- Job: holds the front and rear plates of an overhead robot's base parallel, so that the bearings in them stay in line.
- The plates' facing sides are 210 mm apart.
- Datum: the middle of the part's height, on its upright centre line. Each plate has three clearance holes for M8 on that line, at 0 and ±52 mm, and a reamed 8 mm hole at -26 mm.
- The screws reach up to 20 mm past the plate's face. The dowels are 24 mm long, and half of each belongs in this part.
- Load: in a crash stop one plate pushes up or down against the other with up to 2.5 kN.
- Dry hall; the part should be light.
- 80 a year.

The part is a short beam between two plates, so I give it height and take weight out of its middle. It is milled from 6061 plate to 210 x 128 x 16 mm. A pocket of 150 x 112 leaves a 4 mm floor between two 8 mm flanges. With 2.5 kN on one end, the moment at the pocket's far edge is 2.5 x 180 = 450 Nm, which gives about 20 MPa.

The pocket's length follows from the screws. Each M8 thread is 23 deep and its drill goes to about 27, so I leave 30 mm solid at each end. The dowel holes are reamed slightly tight and 12 deep, so each dowel stays in the web and pushes into the plate. Threads and dowel holes are drilled in one jig, because the dowels set the plates' height to each other, and with it the line of the bearings. How parallel the plates stand is set by the end faces, so I have both milled square in one clamping, and every web to the same length.

CAD program (build123d, mm):

```python
"""Web. Spaces the two plates; its length lies along X."""

from build123d import *

LEAD_IN = 0.5
PRESS = 0.02  # a dowel's tight hole is reamed so much under size (P7)
PITCH = {4: 0.7, 5: 0.8, 6: 1, 8: 1.25, 10: 1.5, 12: 1.75, 16: 2, 25: 1.5}
CORE = {4: 3.3, 5: 4.2, 6: 5, 8: 6.8, 10: 8.5, 12: 10.2, 16: 14, 25: 23.5}
DOWEL, DOWEL_L = 8, 24
FRONT_Y, REAR_Y = -115, 95  # inner faces of the two plates
GAP = REAR_Y - FRONT_Y
WEB_T = 16
WEB_H = 128
WEB_PITCH = 52
WEB_DOWEL = -WEB_PITCH / 2  # from the web's middle
WEB_POCKET, WEB_FLOOR, LIGHT_R = (150, 112), 4, 10  # the pocket's length and height, its floor and its corner radius
END_THREAD = 23


def half_section(*points):
    """The half section, as (radius, z), of a piece that is revolved about Z."""
    with BuildSketch(Plane.XZ) as section:
        with BuildLine():
            Polyline(*points, close=True)
        make_face()
    return section.sketch


def cut_hole(*points):
    """Cuts a hole of this half section, as (radius, depth), down from each current location."""
    with BuildPart() as hole:
        revolve(half_section((0, 0), *[(r, -depth) for r, depth in points], (0, -points[-1][1])), Axis.Z)
    add(hole.part, mode=Mode.SUBTRACT)


def dowel_hole(d, depth):
    """The tight side of a dowel: reamed, blind, with room for the reamer's end."""
    r, pilot = (d - PRESS) / 2, d / 2 - 0.1
    cut_hole((r + LEAD_IN, 0), (r, LEAD_IN), (r, depth), (pilot, depth), (pilot, depth + 2))


def tap_drill_depth(m, depth):
    return depth + 3 * PITCH[m]


def tapped(m, depth):
    """A blind thread, drilled three pitches deeper."""
    cut_hole((m / 2, 0), (m / 2, depth), (CORE[m] / 2, depth), (CORE[m] / 2, tap_drill_depth(m, depth)))


def facing(way, *points):
    """Locations on a face that looks this way."""
    return [Plane(p, z_dir=way).location for p in points]


with BuildPart() as part:
    Box(GAP, WEB_H, WEB_T)
    with BuildSketch(Plane.XY.offset(WEB_T / 2)):
        RectangleRounded(*WEB_POCKET, LIGHT_R)
    extrude(amount=WEB_FLOOR - WEB_T, mode=Mode.SUBTRACT)
    for s in (-1, 1):
        with Locations(facing((s, 0, 0), *[(s * GAP / 2, k * WEB_PITCH, 0) for k in (-1, 0, 1)])):
            tapped(8, END_THREAD)
        with Locations(facing((s, 0, 0), (s * GAP / 2, WEB_DOWEL, 0))):
            dowel_hole(DOWEL, DOWEL_L / 2)

result = part.part
```
